A robot figure's left shoulder needs a cover that continues the chest's surface yet lets the arm rise sideways by 180 degrees, above 150 with the arm turned 0 to 30 degrees inward. From the shoulder's centre, the chest's side wall is 37 mm inboard. A bracket offers a hinge eye 32.5 mm inboard and 66 mm up: 22.6 mm wide, bored 3.3 mm front to back, with a nose that ends 5.2 mm outboard of the bore as a rest for the closed cover. The bracket goes round with the arm's swing, from 30 degrees back to 150 forward, about the crosswise axis through the shoulder's centre; the chest stands still. A torsion spring of 0.9 mm wire lies in that eye; its free leg points outboard, 11 mm long, 3.6 mm below the bore and 7.15 mm behind its middle. The arm, 77 mm wide (46 inboard and 31 outboard of the centre) and 88 mm deep, starts 66 mm below the centre and pushes the cover open, up to 165 degrees. Indoors; one a year.

The arm has to lift this cover and a small spring has to bring it back, so it should be light: a 2 mm shell. PA12 printing suits one free-form piece with hinge details inside.

It starts 36.5 mm inboard, which leaves a 0.5 mm hairline to the chest, and it is open underneath so that the arm can swing out. The hem flares off the arm, to about 70 mm outboard.

On top, a pad inside the shell is cut out for the bracket with 0.3 mm of play at each end of its eye. What remains is two eyes, 7 mm across, and a flat face that rests on the nose when the cover is shut.

The hinge pin's 3.1 mm hole is blind in front. A 3 mm pin goes in from behind and is glued, so neither pin nor hole shows from the front. The front eye itself does: it stands some 6 mm proud of the shell. A 1.3 mm hole takes the spring's leg.

The model, in FreeCAD:

```python
"""Sleeve left. The origin is on the floor, in the figure's middle: x to its left, y to its back, z up. The shoulder's centre is at (165, 0, 1397)."""

import math
import FreeCAD as App
import Part
from FreeCAD import Vector

THIN_WALL, SEAM = 2, 0.5
CHEST = [(1275, -126, 126, -90, 88, 2.6, 127, 30),
         (1312, -131, 131, -87, 87, 2.6, 174, 50), (1345, -133, 133, -83, 85, 2.5, 184, 51), (1385, -137, 137, -71, 78, 2.4, 204, 51), (1415, -143, 143, -57, 68, 2.3, 191, 48),
         (1438, -148, 148, -46, 60, 2.2, 175, 40), (1451, -144, 144, -41, 56, 2.1, 161, 31), (1461, -131, 131, -37, 53, 2, 141, 20), (1470, -103, 103, -33, 50, 2, 100, 10),
         (1480, -76, 76, -28, 47, 2, 60, 5)]
SLEEVE_REACH = (276, 254, 233, 209)  # in the four rows from 1275 up: the left sleeve flares off the arm
DOME = 0  # as a bluntness: round like a ball, with a crease under it
# at, z, across, up, down, rise, blunt, splay
BUST = [(73, 1304, 50, 56, 43, 41, DOME, 0.3), (62, 1449, 44, 8, 8, 3, 2, 0)]  # breasts, collar bones
SLEEVE_HEM = [(120, 1335), (136, 1331), (153, 1319), (175, 1321), (200, 1331), (250, 1349)]
X, Y = Vector(1, 0, 0), Vector(0, 1, 0)


def block(x, y, z):
    """A box between the given limits; one number stands for plus and minus."""
    x, y, z = (sorted(v) if isinstance(v, tuple) else (-v, v) for v in (x, y, z))
    return Part.makeBox(x[1] - x[0], y[1] - y[0], z[1] - z[0], Vector(x[0], y[0], z[0]))


def rod(d, at, along, length):
    return Part.makeCylinder(d / 2, length, Vector(*at), along)


def curved(curve, corners, y):
    """A face in (x, z) at the given y with one flowing edge, closed by straight ones."""
    points = [Vector(u, y, v) for u, v in curve]
    spline = Part.BSplineCurve()
    spline.interpolate(points)
    sides = Part.makePolygon([points[-1], *(Vector(u, y, v) for u, v in corners), points[0]])
    return Part.Face(Part.Wire([spline.toShape(), *sides.Edges]))


def eased(rows, step, share=1):
    """Rows at even steps, on curves through the given ones that never overshoot. step: mm."""
    spans = [math.hypot(b[0] - a[0], max(abs(v - u) for u, v in zip(a[1:], b[1:]))) for a, b in zip(rows, rows[1:])]
    rates = [[(v - u) / h for u, v in zip(a, b)] for a, b, h in zip(rows, rows[1:], spans)]
    slopes = [rates[0], *([2 * p * q / (p + q) if p * q > 0 else 0 for p, q in zip(a, b)] for a, b in zip(rates, rates[1:])), rates[-1]]

    def row_at(s, k=0):
        while k < len(spans) - 1 and s > spans[k]:
            s, k = s - spans[k], k + 1
        t, h = s / spans[k], spans[k]
        return [(1 + 2 * t) * (1 - t) ** 2 * a + t * (1 - t) ** 2 * h * p + t * t * (3 - 2 * t) * b + t * t * (t - 1) * h * q
                for a, b, p, q in zip(rows[k], rows[k + 1], slopes[k], slopes[k + 1])]

    marks = [0]
    while marks[-1] < sum(spans):
        marks.append(marks[-1] + share * step)
    return [row_at(s * sum(spans) / marks[-1]) for s in marks]


def oval(share, n):
    return max(1 - abs(share) ** n, 0) ** (1 / n)


def with_shoulders(t, half, y0, y1, n, reach, thick, blend=5):
    """The point at angle t on a row of the chest, whose oval runs out into a round-ended shoulder on each side."""
    x = half * math.sin(t) + (max(half, reach) - half) * math.sin(t) ** 7
    ribs, arm = ((y1 - y0) / 2 * oval(x / half, n)) ** blend, (thick * oval(max(abs(x) - reach + thick, 0) / thick, 2.2)) ** blend
    return x, (y0 + y1) / 2 * (1 - min(thick / 40, 1) * min(abs(x) / half, 1) ** 2) + math.copysign((ribs + arm) ** (1 / blend), math.cos(t))


def dome(far, upward):
    """1 in the middle, and running out where far is 1: sharply below, and gently where upward is 1."""
    blend = 0.08 + 0.3 * upward
    return (blend * math.log1p(math.exp((1 - far ** 2) / blend))) ** (0.7 + 0.4 * upward)


def ring(row, swells, count, crowd):
    """Points round one row, from the back; crowd packs them closer in front."""
    z, n = row[0], row[5]
    points = []
    for k in range(count):
        t = 2 * math.pi * k / count
        t += crowd * math.sin(t)
        r = (abs(math.sin(t)) ** n + abs(math.cos(t)) ** n) ** (-1 / n)
        v = r * math.cos(t)
        x, y = with_shoulders(t, *row[2:])
        point = Vector(x, y, z)
        for at, middle, across, up, down, rise, blunt, splay in swells:
            high = z - middle
            upward = high / (up if high > 0 else down)
            for side in (1, -1):
                far = math.hypot((side * x - at) / across, upward)
                if far < 3:
                    way = Vector(side * splay, -1, 0) * math.sin(min(max(-v, 0) / 0.6, 1) * math.pi / 2) ** 2
                    point += way * (rise * (math.exp(-far ** blunt) if blunt else dome(far, math.tanh(1.5 * max(upward, 0)) ** 2)))
        points.append(point)
    return points


def skin(rows, swells=(), wall=0, step=16, count=24, crowd=0):
    """A smooth solid through rows. With wall: the room inside it, which runs out past each end."""
    for finer in range(20):  # a loft of a higher degree than 3 ripples: then the rows are set a little closer
        grid = [ring(row, swells, count, crowd) for row in eased(rows, step, 1 - 0.02 * finer)]
        if wall:
            last = len(grid) - 1
            grid = [[p + (line[(j + 1) % count] - line[j - 1]).cross(grid[min(i + 1, last)][j] - grid[max(i - 1, 0)][j]).normalize() * wall
                     for j, p in enumerate(line)] for i, line in enumerate(grid)]
            grid[0] = [Vector(p.x, p.y, rows[0][0] - 0.5) for p in grid[0]]
            grid[-1] = [Vector(p.x, p.y, rows[-1][0] + 0.5) for p in grid[-1]]
        wires = []
        for line in grid:
            spline = Part.BSplineCurve()
            spline.interpolate(Points=line, PeriodicFlag=True, Parameters=[float(k) for k in range(count + 1)])
            wires.append(Part.Wire([spline.toShape()]))
        solid = Part.makeLoft(wires, True, False, False, 8)
        surface = [f.Surface for f in solid.Faces if isinstance(f.Surface, Part.BSplineSurface)][0]
        if surface.VDegree <= 3:
            break
    return solid


def hollow(rows, swells, wall, pad, **how):
    """A shell. pad: a further solid on its inside."""
    room = skin(rows, swells, wall, **how).cut(pad)
    return skin(rows, swells, **how).cut(room)


SLEEVE_SEAM = 128
SLEEVE_PIN, SLEEVE_EYE, SLEEVE_EYES = (132.5, 1463), 7, (8.3, 11.3, 15)  # along the pin, from its middle: the spring, the bracket's eye, the pin's end
SLEEVE_COIL, SLEEVE_NOSE = 8, 5.2  # across the spring; from the pin to the face on which the shut sleeve rests
SLEEVE_SPRING = (0.9, 16, 11, 125)  # wire, coils, legs, degrees wound up: it keeps the sleeve on the arm, also when the swing has turned it upside down
CHEST_GRID = {"step": 7, "count": 88, "crowd": 0.25}


def sleeve_eye(d, start, end):
    return rod(d, (SLEEVE_PIN[0], start, SLEEVE_PIN[1]), Y, end - start)


def sleeve_spring_leg():
    """Root of the sleeve's leg, about the pin."""
    wire, coils, *_ = SLEEVE_SPRING
    radius, y = (SLEEVE_COIL - wire) / 2 + 0.05, coils * wire / 2 - 0.05
    return Vector(0, y, -radius)


rows = [(*row[:6], reach, row[7]) for row, reach in zip(CHEST, SLEEVE_REACH)] + CHEST[4:]
(x, z), (_, start, end), leg = SLEEVE_PIN, SLEEVE_EYES, sleeve_spring_leg()

pad = Part.makeBox(20, 2 * end - 1, 12, Vector(x, 0.5 - end, z - 5.5))
sleeve = hollow(rows, BUST, THIN_WALL, pad, **CHEST_GRID)

keep = curved(SLEEVE_HEM, [(250, 1500), (120, 1500)], -200).extrude(Y * 400)
keep = keep.cut(block((0, SLEEVE_SEAM + SEAM), 210, (1200, 1600)))
sleeve = sleeve.common(keep)

sleeve = sleeve.cut(block((x - 10, x + SLEEVE_NOSE), start + 0.3, (z - 10, z + 10)))
for s in (1, -1):
    sleeve = sleeve.fuse(sleeve_eye(SLEEVE_EYE, *sorted((s * (start + 0.3), s * (end + 1.5)))))
sleeve = sleeve.removeSplitter()
sleeve = sleeve.cut(sleeve_eye(3.1, -end, 40))  # blind in front: the pin goes in from behind, and is glued there
sleeve = sleeve.cut(rod(1.3, (x, leg.y, z + leg.z), X, SLEEVE_SPRING[2] + 0.5))

result = sleeve.removeSplitter()
Part.show(result)
```
